This is the middle level of a mini sumo robot that must pass a 100 mm wide gauge. Taking x from the centre line and y rearward from the front edge, in mm, it rests on M3 standoffs at (±37, 16.5) and (0, 64.5), and carries others at (±37, 64.5) and (±27, 8.5). A 3 mm thick upright stands on it between y 3 and 6, with tabs 8 long at x ±14 and ±38. Two 18 mm round sensors are glued on top, their 17 mm front caps centred on (±43.7, 30) and turned 50° outward from straight ahead. Three 1.4 mm leads pass down at (±43.5, 11), and six motor and battery leads near the middle, around y 45. A screwdriver pressing on the circuit board above puts 1.25 N m into the two rear upper standoffs. Yearly need: 600, used indoors.

The sensors set the width. Turned 50°, their cap rims reach x ±49, so a 98 mm plate covers them and still passes the gauge. It is 69 mm long, which takes in the rear standoffs with 4.5 mm behind their centres.

I laser cut it from 3 mm acrylic: all its features are through-cuts, and the sheet gives a flat bed for hot glue. The upright's slots are 8.3 x 3.3 mm, 0.3 mm over the tabs, to be filled with glue. The six central leads share a 38 x 14 mm window with 2 mm corner radii. Each set of three outer leads has a 5.5 mm hole; the laser leaves a smooth edge, so there is no grommet. Standoff holes are 3.4 mm. The rear corners are clipped.

The weak place is beside the rear upper standoffs. I estimate 60 MPa there under the screwdriver load, close to acrylic's 70, so it has to be tested and treated as a wearing part.

CAD program (build123d, mm):

```python
"""Deck."""

from build123d import *

SIDES = (1, -1)  # the robot's left, its right
SHEET = 3
WIDTH = 98  # plates, sensors and leads all pass the 100 x 100 gauge of the mini sumo class
REAR = 69
TAB_PLAY = 0.3  # takes up the scatter of sheet and cut; a two-part acrylic glue fills it
M3_CLEAR = 3.4
POST_X, POST_FRONT_Y, POST_REAR_Y = 37, 16.5, 64.5
SPARE_POST_X, SPARE_POST_Y = 27, 8.5
LOWER_POSTS = [(side * POST_X, POST_FRONT_Y) for side in SIDES] + [(0, POST_REAR_Y)]
BOARD_POSTS = [(side * POST_X, POST_REAR_Y) for side in SIDES]
UPPER_POSTS = BOARD_POSTS + [(side * SPARE_POST_X, SPARE_POST_Y) for side in SIDES]
DECK_CLIP = (9, 10)
LEAD_HOLE_D, LEAD_HOLE_X, LEAD_HOLE_Y = 5.5, 43.5, 11  # the cut leaves a smooth edge, and there is no grommet
WINDOW, WINDOW_Y, WINDOW_R = (38, 14), 45, 2  # motor and battery leads pass here
UPRIGHT_Y = 3
UPRIGHT_TABS, UPRIGHT_TAB_L = (-38, -14, 14, 38), 8

half = [(WIDTH / 2, 0), (WIDTH / 2, REAR - DECK_CLIP[1]), (WIDTH / 2 - DECK_CLIP[0], REAR)]
with BuildPart() as deck:
    with BuildSketch():
        Polygon(*half, *[(-x, y) for x, y in reversed(half)], align=None)
        with Locations(*[(x, UPRIGHT_Y + SHEET / 2) for x in UPRIGHT_TABS]):
            Rectangle(UPRIGHT_TAB_L + TAB_PLAY, SHEET + TAB_PLAY, mode=Mode.SUBTRACT)
        with Locations((0, WINDOW_Y)):
            RectangleRounded(*WINDOW, WINDOW_R, mode=Mode.SUBTRACT)
    extrude(amount=SHEET)
    with Locations(*LOWER_POSTS, *UPPER_POSTS):
        Hole(M3_CLEAR / 2)
    with Locations(*[(side * LEAD_HOLE_X, LEAD_HOLE_Y) for side in SIDES]):
        Hole(LEAD_HOLE_D / 2)

result = deck.part
```
